This half of a fibre coupler, 200,000 a year, passes a 13.1 × 9.5 mm panel cutout and takes 45 N from an MPO plug, or holds a dust plug, at up to 85 °C. With y from the coupler's middle, its port opens at -10.2, key up: guide 9.6–9.7 × 5.0–5.1, key slot 3.4–3.6 wide and 5.7–5.9 over both, 45° hooks 8.54–8.74 apart that catch at -8.2 to -8.4 and pass a 9.59 plug, and room 12.6 × 7.8 for its sleeve (bore 10.85) to -6.8. A 0.18 clip, a U 12.64 wide inside, wraps it from -7.25 to -1.55, base 4.4 below the axis, edges bent in 0.75 at 3 to 4 above; the other half's socket, 12.64 × 7.8, centred 0.15 up, corners R2 above and R0.8 below, starts at -1.5, tightens by 0.2 at -0.8 and ends at 0.15.

A 13 × 9.4 mm body clears the cutout by 0.1 mm, so the clip has to lie inside that outline. Its groove is 5.8 mm long, 0.18 deep at the sides and 0.3 underneath. Two slots near the top take the bent-in edges, and small slides in the mould form them.

I mould the part in PBT-GF30 for its stiffness at 85 °C. Straight cores from the mouth and the spigot end form two latch arms, each 7.5 mm from root to catch. The groove leaves 0.43 mm of wall behind them, which the first shots must prove.

The spigot fills the socket and has a 0.25 mm chamfer. That leads it past the 0.2 mm step, which then melts as an ultrasonic weld. Its unequal corners let it in one way up. The gate sits in a pocket 0.3 mm deep under the spigot's end, so with the socket's own gap its vestige has 0.45 mm.

CAD program (CadQuery, mm):

```python
"""Housing front."""

from math import asin, cos, radians, sin, sqrt, tan
import cadquery as cq

LENGTH, WIDTH, HEIGHT = 20.4, 13, 9.4
FINE_DRAFT = 0.5
EDGE_R = 0.2
RIB_SPAN = 14.7
RIB_LENGTH = 3
NOTCH_HEIGHT = 3.2
GROOVE_LENGTH, GROOVE_DEPTH = 5.8, 0.18
GROOVE_UNDER = 0.3  # its depth across the underside
SPIGOT_HEIGHT, SPIGOT_Z, SPIGOT_R, SPIGOT_KEY_R = 7.8, 0.15, 0.8, 2  # the larger upper corners let it in one way up
SPIGOT_LEAD = 0.25
GATE_POCKET_WIDTH, GATE_POCKET_DEPTH = 2, 0.3  # under the spigot's end; sinks the gate's vestige
MOUTH_D, MOUTH_HEIGHT, MOUTH_DEPTH, MOUTH_LEAD = 12.6, 7.8, 3.5, 0.1  # at its floor, which lies clear of a latched plug's sleeve
PASSAGE_D, PASSAGE_HEIGHT, PASSAGE_LEAD = 9.62, 5.02, 0.25  # on the land behind the mouth; the draft opens it by 0.08 toward the middle
PASSAGE_LAND, KEYWAY_WIDTH, KEYWAY_DEPTH = 1.9, 3.5, 0.75
HOOK_D, HOOK_Y = 8.6, 8.2  # between the hooks; where their holding faces begin
HOOK_LENGTH, HOOK_LAND, HOOK_LEAD = 1.35, 0.7, 0.55
TIP_D, TIP_BEVEL = 10.8, 0.4  # the cable plug's sleeve, 10.85 inside at least, cams the arms' tips shut and locks them
ARM_HEIGHT = 2.5
ARM_ROOT, ROOT_R, ARM_BACK, ARM_BEVEL, ARM_RAMP = 0.7, 0.7, 5.58, 0.6, 0.2
FLAT_HEIGHT = 4  # the passage's sides are flat over the arms and their roots, so that an arm's whole inner face shares the bending
SLOT_GAPS = 0.26, 0.31  # round an arm at its root and at the mouth's floor
SLOT_RISE, SLOT_RISE_WIDTH = 0.4, 10.6  # more room above and below the arms, where their roots' fillets run out
CORNER_INSET = 0.25  # the slot's square corners, which stiffen its core, stop short of its back
BEND_R = 0.75
CLIP_PLAY = 0.05
LIP_Z, LIP_ANGLE, LIP_FLAT, LIP_ROOF = 3, 75, 0.2, 4.05  # bent-in edge, and the slot that it hooks into
END = LENGTH / 2
CATCH, FLOOR = END - HOOK_Y, END - MOUTH_DEPTH
GROOVE_X, GROOVE_Z = WIDTH / 2 - GROOVE_DEPTH, GROOVE_UNDER - HEIGHT / 2
SEAM = (0, -RIB_LENGTH / 2, 0)


def barrel(z, d, height, grow=0):
    """The MPO outline: a circle with two flats."""
    r, h = d / 2 + grow, height / 2 + grow
    x = sqrt(r**2 - h**2)
    return (
        cq.Workplane("XY", origin=(0, 0, z))
        .moveTo(-x, -h)
        .lineTo(x, -h)
        .threePointArc((r, 0), (x, h))
        .lineTo(-x, h)
        .threePointArc((-r, 0), (-x, -h))
        .close()
    )


def keyed(plane, grow=0):
    """The guide passage's section, with its flats and its keyway."""
    r, h = PASSAGE_D / 2 + grow, PASSAGE_HEIGHT / 2 + grow
    flat, key = FLAT_HEIGHT / 2 + grow, KEYWAY_WIDTH / 2 + grow
    xf, xh = sqrt(r**2 - flat**2), sqrt(r**2 - h**2)
    middle = (asin(flat / r) + asin(h / r)) / 2
    xm, ym = r * cos(middle), r * sin(middle)
    return (
        plane.moveTo(-key, -h - KEYWAY_DEPTH)
        .lineTo(key, -h - KEYWAY_DEPTH)
        .lineTo(key, -h)
        .lineTo(xh, -h)
        .threePointArc((xm, -ym), (xf, -flat))
        .lineTo(r, -flat)
        .lineTo(r, flat)
        .lineTo(xf, flat)
        .threePointArc((xm, ym), (xh, h))
        .lineTo(-xh, h)
        .threePointArc((-xm, ym), (-xf, flat))
        .lineTo(-r, flat)
        .lineTo(-r, -flat)
        .lineTo(-xf, -flat)
        .threePointArc((-xm, -ym), (-xh, -h))
        .lineTo(-key, -h)
        .close()
    )


def drafted(width, length):
    """A block of the housing's height in front of the seam, widest at the parting line."""
    x, z = width / 2, HEIGHT / 2
    top = x - z * tan(radians(FINE_DRAFT))
    return (
        cq.Workplane("XZ", origin=SEAM)
        .polyline([(x, 0), (top, z), (-top, z), (-x, 0), (-top, -z), (top, -z)])
        .close()
        .extrude(length)
    )


def slot_outline(gap):
    """The section of the slots round a port's two arms."""
    x, y = ARM_BACK + gap, ARM_HEIGHT / 2 + gap
    bevel = ARM_BEVEL + 0.6 * gap
    corner = [
        (x, y - bevel),
        (x - CORNER_INSET, y - bevel + CORNER_INSET),
        (x - CORNER_INSET, y),
        (SLOT_RISE_WIDTH / 2, y),
        (SLOT_RISE_WIDTH / 2, y + SLOT_RISE),
    ]
    upper = corner + [(-px, py) for px, py in reversed(corner)]
    return upper + [(-px, -py) for px, py in upper]


def latch_arms():
    """A port's two arms. Each hook has a lead-in, a 45 degree holding face and a bevel for the cable plug's sleeve."""
    crest, outer = HOOK_D / 2, TIP_D / 2
    root, neck, tip = END - ARM_ROOT, MOUTH_DEPTH, CATCH - HOOK_LENGTH
    plate = cq.Workplane("XY", origin=(0, 0, root)).box(WIDTH, HEIGHT, ARM_ROOT, centered=(True, True, False))
    arms = (
        cq.Workplane("XY")
        .rect(2 * ARM_BACK, ARM_HEIGHT)
        .extrude(root)
        .edges("|Z")
        .chamfer(ARM_BEVEL)
        .union(plate)
        .edges(cq.selectors.BoxSelector((-6, -2, root - 0.1), (6, 2, root + 0.1)))
        .fillet(ROOT_R)
    )
    profile = (
        cq.Workplane("XZ")
        .polyline([
            (crest, root), (crest, CATCH - HOOK_LAND), (crest + HOOK_LEAD, tip),
            (outer - TIP_BEVEL, tip), (outer, tip + TIP_BEVEL), (outer, neck), (outer + ARM_RAMP * (root - neck), root),
        ])
        .close()
        .revolve(360, (0, 0, 0), (0, 1, 0))
    )
    # holding faces, which run out in the flats
    holding = (
        cq.Workplane("XZ")
        .polyline([(0, CATCH), (crest, CATCH), (crest + END, CATCH + END), (0, CATCH + END)])
        .close()
        .revolve(360, (0, 0, 0), (0, 1, 0))
        .intersect(cq.Workplane("XY").box(PASSAGE_D, HEIGHT, 2 * LENGTH))
    )
    return arms.intersect(profile).cut(holding)


def passage():
    """The drafted length of the guide passage, from the housing's middle to the land."""
    length = FLOOR - PASSAGE_LAND
    land = keyed(cq.Workplane("XY", origin=(0, 0, END - length)))
    return keyed(land.workplane(offset=length), length * tan(radians(FINE_DRAFT))).loft(ruled=True)


def port():
    """The room of one port, along z from the housing's end: mouth, notches, guide passage, keyway and the slots round the arms."""
    flare = MOUTH_DEPTH * tan(radians(FINE_DRAFT))
    mouth = barrel(0, MOUTH_D, MOUTH_HEIGHT, flare).extrude(MOUTH_DEPTH, taper=FINE_DRAFT)
    mouth_lead = barrel(0, MOUTH_D, MOUTH_HEIGHT, flare + MOUTH_LEAD).extrude(MOUTH_LEAD, taper=45)
    notches = cq.Workplane("XY").box(RIB_SPAN, NOTCH_HEIGHT, MOUTH_DEPTH, centered=(True, True, False))
    land = keyed(cq.Workplane("XY", origin=(0, 0, MOUTH_DEPTH))).extrude(PASSAGE_LAND)
    land_lead = barrel(MOUTH_DEPTH, PASSAGE_D, PASSAGE_HEIGHT, PASSAGE_LEAD).extrude(PASSAGE_LEAD, taper=45)
    root_gap, floor_gap = SLOT_GAPS
    slots = (
        cq.Workplane("XY", origin=(0, 0, MOUTH_DEPTH))
        .polyline(slot_outline(floor_gap))
        .close()
        .workplane(offset=FLOOR - ARM_ROOT)
        .polyline(slot_outline(root_gap))
        .close()
        .loft(ruled=True)
    )
    return (
        mouth.union(mouth_lead)
        .union(notches)
        .union(land)
        .union(land_lead)
        .union(slots)
        .cut(latch_arms())
        .union(passage())  # its draft runs on over the arms, so that their roots have no step
    )


def body():
    """The housing's outside, in front of the seam."""
    block = drafted(WIDTH, END - RIB_LENGTH / 2)
    edges = [
        e for e in block.edges().vals()
        if abs(e.Center().z) > HEIGHT / 3 and e.Center().y < -RIB_LENGTH / 2 - 0.1
    ]
    return block.newObject(edges).fillet(EDGE_R)


# clip groove
lip_x = GROOVE_X - BEND_R + BEND_R * cos(radians(LIP_ANGLE))
lip_z = LIP_Z - 2 * CLIP_PLAY
seat = (
    cq.Workplane("XZ", origin=SEAM)
    .moveTo(0, GROOVE_Z)
    .lineTo(GROOVE_X - BEND_R, GROOVE_Z)
    .tangentArcPoint((GROOVE_X, GROOVE_Z + BEND_R), relative=False)
    .lineTo(GROOVE_X, lip_z)
    .tangentArcPoint((lip_x, lip_z + BEND_R * sin(radians(LIP_ANGLE))), relative=False)
    .polarLine(LIP_FLAT, 90 + LIP_ANGLE)
    .line(-2 * CLIP_PLAY, 0)
    .vLineTo(LIP_ROOF)
    .hLineTo(WIDTH)
    .vLineTo(HEIGHT)
    .hLineTo(0)
    .close()
    .extrude(GROOVE_LENGTH)
    .mirror("YZ", union=True)
    .intersect(drafted(2 * GROOVE_X, GROOVE_LENGTH))
)
groove = cq.Workplane("XZ", origin=SEAM).rect(RIB_SPAN, 2 * HEIGHT).extrude(GROOVE_LENGTH).cut(seat)

# the spigot, which enters the other half's socket
spigot = (
    cq.Workplane("XZ")
    .center(0, SPIGOT_Z)
    .rect(2 * GROOVE_X, SPIGOT_HEIGHT)
    .extrude(RIB_LENGTH / 2)
    .edges("|Y and <Z")
    .fillet(SPIGOT_R)
    .edges("|Y and >Z")
    .fillet(SPIGOT_KEY_R)
    .faces(">Y")
    .edges()
    .chamfer(SPIGOT_LEAD)
)
gate_pocket = cq.Workplane("XY").box(GATE_POCKET_WIDTH, GATE_POCKET_DEPTH, HEIGHT / 2).translate(
    (0, -GATE_POCKET_DEPTH / 2, -HEIGHT / 4)
)

front = (
    body()
    .cut(groove)
    .union(spigot)
    .cut(gate_pocket)
    .cut(port().rotate((0, 0, 0), (1, 0, 0), -90).translate((0, -END, 0)))  # z points into the port; key up
)

result = front
```
